The holder carries a syringe tip's plunger up and down inside a pipette. Millimetres: x back from the shells' seam; z 0 is 2 below the plunger head's underside.
- Plunger: axis x −1, head 7 x 5, neck 4.5; enters from the back.
- Shells: rails at x −6.5, y ±9.3 to 10.4; rear wall x 5.5; 24 wide at the seam, narrowing 1.2° a side. A grip can squeeze the walls near the seam.
- Travel 49.5. At its lower end, the stops are at z −12 and 80.
- Rack key from the front, to x 2.6, and slider key from the back, to x 4.2: both 7 wide, 8.6 and 8.4 high, centred on z 25.8, with one 2.9 screw through.
- Lock lever: 2 mm pin along y at x 2.5, z 12.5; arms 11.2 apart must click shut.
- Drag pad 4 x 6.5 and its 6.5 spring: z 17.8, rubbing at x −9.5.
- Load: 25 N up or down at x 21.5. Runs dry.

The push comes 22.5 mm behind the plunger, so cocking is the main risk. The stops leave 42.5 mm of length beside the travel, and two runners use all of it. Each end then carries 25 x 22.5 / 42.5 = 13 N. At friction 0.25 that is 6.6 N of drag, well short of jamming.

Acetal runs dry on the shells and moulds in one piece, pulled front to back, with the pin's holes drilled afterwards.

The pocket is 7.2 mm wide and 5.1 mm high, so the head has 0.1 mm of play upward. A 2 mm lip goes under it, slotted 4.7 mm for the neck; shear there is below 1 MPa at 25 N. Tapered edges lead the head in.

The widest guides, 23.3 mm across, are only at the front, away from the walls that a grip squeezes. A 1.6 mm web separates the rack's socket from the slider's seat and is clamped between them. Ramps at 25° on the sides give the lever's arms their click.

The model, in CadQuery:

```python
"""Plunger holder. Takes the tip's plunger head in a pocket, over a lip; z = 0 is the lip's underside"""

import math

import cadquery as cq

DRAFT = 0.6
WALL = 2
PLAY = 0.2
CLOSE_PLAY = 0.1
PITCH = 1
FILL = 49
RESERVE = 0.5  # left under the holder after the last dosing step, so that the holder's bottom stop doesn't cut it short
TRAVEL = FILL * PITCH + RESERVE
GRIP_FRONT = 11.5
GRIP_REAR = 7.5
INNER_REAR = GRIP_REAR - WALL
RAIL_X = -6.5
WINDOW_HALF = 7.8
CLEAR = 3.2
TIP_X = -1
HEAD_D = 7
HEAD_H = 5
NECK_D = 4.5
ROOF_Z = 7
BACK_X = INNER_REAR - CLOSE_PLAY
PIN_D = 2
HOLDER_Z, HOLDER_H, HOLDER_HALF, HOLDER_FRONT, HOLDER_PART = 68.5, 30.5, 5.4, RAIL_X + PLAY, TIP_X - HEAD_D / 2
POCKET_HALF, WING_Z, DRAG_Z, SOCKET_Z, RACK_SCREW_Z, WEB_X = HEAD_D / 2 + 0.1, 14.5, 17.8, 21.5, 25.8, (2.6, 4.2)
RUNNER_Y, RUNNER_Z, WING_HALF = (9.3, 11.3), ROOF_Z + TRAVEL - HOLDER_Z, 11.65  # the runners are nearly twice as long as the slider's reach, so the holder doesn't cock
LEVER_X = 2.5
LEVER_Z = 12.5
LEVER_BACK = 1.1
CATCH_SLOPE = 25
PAD_D, PAD_L, DRAG_SPRING_L, DRAG_X = 4, 6.5, 6.5, WALL - GRIP_FRONT + 0.03


def rib(tip, root, ys, zs, angle=DRAFT):
    """A rib or pocket along x. Its sizes hold at the tip and it widens toward the root."""
    length = abs(root - tip)
    growth = 2 * length * math.tan(math.radians(angle))
    way = 1 if tip > root else -1
    plane = cq.Plane((root, sum(ys) / 2, sum(zs) / 2), (0, 1, 0), (way, 0, 0))
    return (
        cq.Workplane(plane)
        .rect(ys[1] - ys[0] + growth, zs[1] - zs[0] + growth)
        .extrude(length, taper=angle)
    )


def peg(tip, root, d, z, angle=DRAFT):
    """A boss or hole along x at height z, d across at the tip."""
    length = abs(root - tip)
    root_radius = d / 2 + length * math.tan(math.radians(angle))
    way = 1 if root > tip else -1
    cone = cq.Solid.makeCone(d / 2, root_radius, length, cq.Vector(tip, 0, z), cq.Vector(way, 0, 0))
    return cq.Workplane(obj=cone)


drilled = True

roof, jaw = WALL + HEAD_H + 0.1, LEVER_X + LEVER_BACK - 0.05
part_plane = cq.Workplane("YZ", origin=(HOLDER_PART, 0, 0))

body = (
    part_plane
    .center(0, HOLDER_H / 2)
    .rect(2 * HOLDER_HALF, HOLDER_H)
    .extrude(BACK_X - HOLDER_PART, taper=0.8)
)
runner = (
    part_plane
    .center(sum(RUNNER_Y) / 2, (RUNNER_Z + HOLDER_H) / 2)
    .rect(RUNNER_Y[1] - RUNNER_Y[0], HOLDER_H - RUNNER_Z)
    .extrude(BACK_X - HOLDER_PART, taper=0.8)
    .faces(">X").edges(">Y").chamfer(0.5)
)

# the side guides are at the front, where a grip can't bend the shell's walls in
front = (
    part_plane
    .polyline([
        (0, 0),
        (HOLDER_HALF, 0),
        (HOLDER_HALF, WING_Z),
        (RUNNER_Y[0], WING_Z),
        (RUNNER_Y[0], RUNNER_Z),
        (WING_HALF, RUNNER_Z),
        (WING_HALF, HOLDER_H),
        (0, HOLDER_H),
    ])
    .mirrorY()
    .extrude(HOLDER_FRONT - HOLDER_PART)
)
holder = front.union(body).union(runner).union(runner.mirror("XZ"))

# room for the lever's back
lever_room = (
    cq.Workplane("XZ")
    .polyline([(jaw, -1), (BACK_X + 1, -1), (BACK_X + 1, LEVER_Z + 0.1), (jaw, LEVER_Z - 2.7)])
    .close()
    .extrude(WINDOW_HALF, both=True)
)
holder = holder.cut(lever_room)

# ramps for the lever's click
ramp = (
    cq.Workplane("XY")
    .polyline([
        (HOLDER_PART, HOLDER_HALF),
        (HOLDER_PART - 2, HOLDER_HALF + 1),
        (HOLDER_PART - 2, HOLDER_HALF - 2 * math.tan(math.radians(CATCH_SLOPE))),
    ])
    .close()
    .extrude(WING_Z)
)
holder = holder.cut(ramp).cut(ramp.mirror("XZ"))

pocket = (-POCKET_HALF, POCKET_HALF)
holder = (
    holder
    .cut(rib(HOLDER_PART, BACK_X + 1, pocket, (WALL, roof)))
    .cut(rib(TIP_X - NECK_D / 2 - 0.1, BACK_X + 1, (-NECK_D / 2 - 0.1, NECK_D / 2 + 0.1), (-1, WALL + 1), 2))
    .cut(rib(jaw - 1.2, jaw + 0.1, (0.1 - POCKET_HALF, POCKET_HALF - 0.1), (WALL + 0.05, roof - 0.05), 25))  # lead-in
    .cut(rib(HOLDER_PART, BACK_X + 1, pocket, (roof + WALL, WING_Z)))
    .cut(rib(WEB_X[0], HOLDER_FRONT - 1, pocket, (SOCKET_Z, HOLDER_H + 1)))  # socket of the rack
    .cut(rib(WEB_X[1], BACK_X + 1, pocket, (SOCKET_Z, HOLDER_H + 1)))  # seat of the slider
    .union(rib(WEB_X[1], WEB_X[0], (-WALL, WALL), (HOLDER_H - 1, HOLDER_H)))  # flat on which the gate is trimmed
    .cut(cq.Workplane("YZ").center(0, RACK_SCREW_Z).circle(CLEAR / 2).extrude(BACK_X))
    .union(peg(DRAG_X + 1, HOLDER_FRONT, PAD_D + 2.8, DRAG_Z))
    .cut(peg(DRAG_X + PAD_L + DRAG_SPRING_L, DRAG_X, PAD_D + 0.1, DRAG_Z, 0.5))
)
if drilled:
    pin = cq.Workplane("XZ").center(LEVER_X, LEVER_Z).circle(PIN_D / 2).extrude(WING_HALF + 1, both=True)
    holder = holder.cut(pin)

result = holder
```
